A bridge floats along a stone rail that overhangs its table. This bracket hangs from the bridge's foot, reaches in under the rail, and carries a sprung air pad that pulls the bridge down.

Datum: lower outer edge of the foot's rim; distances run inward and down.

- Rim 10 mm wide, with M5 threads 5 mm in, 29.3 mm apart along the rail.
- Rail: side face 23 mm in, underside 8 mm down.
- Pad axis 56 mm in. Its adjuster, M12x1 with a lock nut, needs a wall 10 mm thick whose upper face is 13 mm below the rail.
- A fixed cover sheet stands 5.5 to 7 mm in, its upper edge 18 mm down.
- Fixed switches begin 83 mm in.

The pad presses down with 145 N. The bracket travels with the bridge and may touch nothing. Two per machine, 120 a year.

The way in is narrow: between the rail's side and the cover sheet there are 16 mm. The bracket goes down through that gap as a 9 mm riser, with 4 mm to the rail and 3 mm to the sheet. A tab under the rim carries the screws and passes 9 mm above the sheet's edge; the screws' heads hang 5 mm below the tab and clear that edge by 4 mm. Below the rail, a shelf 10 mm thick reaches 14 mm past the pad's axis and ends well short of the switches.

The 145 N bends the tab most at its two screw holes: 145 × 51 / (33 × 9² / 6) = 17 MPa. The screws are close to the edge about which the bracket tips, so they pull harder than the pad: 145 × 56 / 5 = 1,620 N, or 810 N for each M5.

The section is constant over 44 mm, so it is milled from 6061 from below and above, tapped for the adjuster, and anodised.

CAD program (CadQuery, mm):

```python
"""Hold-down bracket. x points outward, z up from the rail's underside, and y = 0 is the bracket's middle.
The brief's datum, the lower outer edge of the foot's rim, lies at x = 518, z = 8. The foot is called saddle here."""

import cadquery as cq

RAIL_X = (355, 495)
SADDLE_Z = (8, 105)
Y_ARM_W = 44
Y_ARM_Z = (-56, -1)
Y_ARM_RISER = 499
HOLD_DOWN_X, HOLD_DOWN_NOSE = 462, 14  # the pads under the rail's overhang
PAD_GAP, PAD_WALL = 13, 10  # from the rail to the wall that carries a pad, and that wall's thickness
ADJUSTER_M = 12
CLEAR = {3: 3.4, 4: 4.5, 5: 5.5, 6: 6.6, 8: 9}

SADDLE_X = RAIL_X[0] - PAD_GAP - PAD_WALL, RAIL_X[1] + PAD_GAP + PAD_WALL
HOLD_DOWN_SCREWS = [(SADDLE_X[1] - PAD_WALL / 2, s * Y_ARM_W / 3) for s in (-1, 1)]
SHELF_Z = -PAD_GAP - PAD_WALL, -PAD_GAP


def under_the_rail(inner):
    """Corners in x and z of what hangs from the saddle's rim and reaches in under the rail."""
    neck, tab = SADDLE_X[1] - PAD_WALL, Y_ARM_Z[1]
    return [(inner, SHELF_Z[0]), (neck, SHELF_Z[0]), (neck, tab), (SADDLE_X[1], tab), (SADDLE_X[1], SADDLE_Z[0]), (Y_ARM_RISER, SADDLE_Z[0]), (Y_ARM_RISER, SHELF_Z[1]), (inner, SHELF_Z[1])]


def make_hold_down_bracket():
    return (
        cq.Workplane("XZ")
        .polyline(under_the_rail(HOLD_DOWN_X - HOLD_DOWN_NOSE))
        .close()
        .extrude(Y_ARM_W / 2, both=True)
        .faces(">Z")
        .workplane(origin=(0, 0, 0))
        .pushPoints(HOLD_DOWN_SCREWS)
        .hole(CLEAR[5])
        .faces(">Z")
        .workplane(origin=(0, 0, 0))
        .pushPoints([(HOLD_DOWN_X, 0)])
        .hole(ADJUSTER_M)
    )


result = make_hold_down_bracket()
```
